- Needed: 100,000 a year, two for each server card.
- It surrounds the cable plug of an inside SAS port and gives the plug's two latch hooks something to hold.
- Datum: board face z 0; x from the line through the receptacle's pegs toward the arriving plug; y from the port's middle.
- The receptacle reaches from x −4 to 4.5, is 17.3 wide and 6.5 high.
- Plug hooks catch at x 12.5, y ±3.5, in openings of 2 x 2.6, in a roof whose underside is at z 7.
- Board: 1.57 thick, with plated 1.0 holes at y 8.9 (x 5.7, 9.1, 12.1) and y −8.9 (x 5.7, 9.1, 11.3).
- The port beside it is 22 away, centre to centre.
- Cables are plugged and unplugged by hand, in a dry server.

Six plated holes ask for a part that solders in with the rest of the board. Brass C260 with a tin finish solders well and bends easily. A progressive die makes the shell from 0.4 mm strip with only two bends.

The walls stand on the hole lines, 17.8 mm apart, so the legs run straight down from them. Each leg is 0.7 x 0.4 mm, 0.8 mm across its corners, and enters the 1.0 mm hole freely. At 2.1 mm long it shows 0.5 mm behind the board for the solder. The uneven third legs follow the board's holes.

The roof carries the two latch windows, well away from the bends, with 2 mm of metal left in front of them to take the hooks' pull. Behind, a tongue 11 mm wide reaches over the receptacle, and two cheeks stand 0.05 mm from its ends, so shell and receptacle stay in line. Outside, the shell is 18.2 mm wide and leaves 3.8 mm to its neighbour.

CAD program (FreeCAD, mm):

```python
"""Port shell."""

import FreeCAD as App
import Part
from FreeCAD import Vector

HOOK_WINDOW = (2, 2.6)
SHELL_SPAN = 17.8
LEG_XS = {1: (5.7, 9.1, 12.1), -1: (5.7, 9.1, 11.3)}
SHELL_T, SHELL_H, SHELL_X, SHELL_TONGUE, LEG_W, LEG_L = 0.4, 7, (4.6, 15.5), (-2, 11), 0.7, 2.1
SHELL_HOOK_X, SHELL_HOOK_PITCH, CHEEK_X, CHEEK_H = 12.5, 7, 1.5, 6

SHELL_LEGS = [(x, side * SHELL_SPAN / 2) for side, xs in LEG_XS.items() for x in xs]

outer, inner = (SHELL_SPAN + SHELL_T) / 2, (SHELL_SPAN - SHELL_T) / 2
length = SHELL_X[1] - SHELL_X[0]


def rounded_cover(half_width, height, radius):
    """Box along X with its two long top edges rounded."""
    box = Part.makeBox(length, 2 * half_width, height, Vector(SHELL_X[0], -half_width, 0))
    edges = [
        e for e in box.Edges
        if e.BoundBox.XLength > length / 2 and e.BoundBox.ZMin > height / 2
    ]
    return box.makeFillet(radius, edges)


cavity = rounded_cover(inner, SHELL_H, SHELL_T)
shell = rounded_cover(outer, SHELL_H + SHELL_T, 2 * SHELL_T).cut(cavity)

# tongue over the receptacle
tongue = Part.makeBox(
    SHELL_X[0] + 1 - SHELL_TONGUE[0], SHELL_TONGUE[1], SHELL_T,
    Vector(SHELL_TONGUE[0], -SHELL_TONGUE[1] / 2, SHELL_H),
)
tongue = tongue.makeFillet(0.5, [e for e in tongue.Edges if e.BoundBox.ZLength > SHELL_T / 2])

# cheeks against the receptacle's ends
cheeks = [
    Part.makeBox(SHELL_X[0] - CHEEK_X, SHELL_T, CHEEK_H, Vector(CHEEK_X, y - SHELL_T / 2, 0))
    for y in (-SHELL_SPAN / 2, SHELL_SPAN / 2)
]

hook_windows = [
    Part.makeBox(
        *HOOK_WINDOW, SHELL_T,
        Vector(SHELL_HOOK_X - HOOK_WINDOW[0] / 2, y - HOOK_WINDOW[1] / 2, SHELL_H),
    )
    for y in (-SHELL_HOOK_PITCH / 2, SHELL_HOOK_PITCH / 2)
]

legs = [
    Part.makeBox(LEG_W, SHELL_T, LEG_L, Vector(x - LEG_W / 2, y - SHELL_T / 2, -LEG_L))
    for x, y in SHELL_LEGS
]

result = shell.multiFuse([tongue] + cheeks).cut(hook_windows).multiFuse(legs).removeSplitter()
Part.show(result)
```
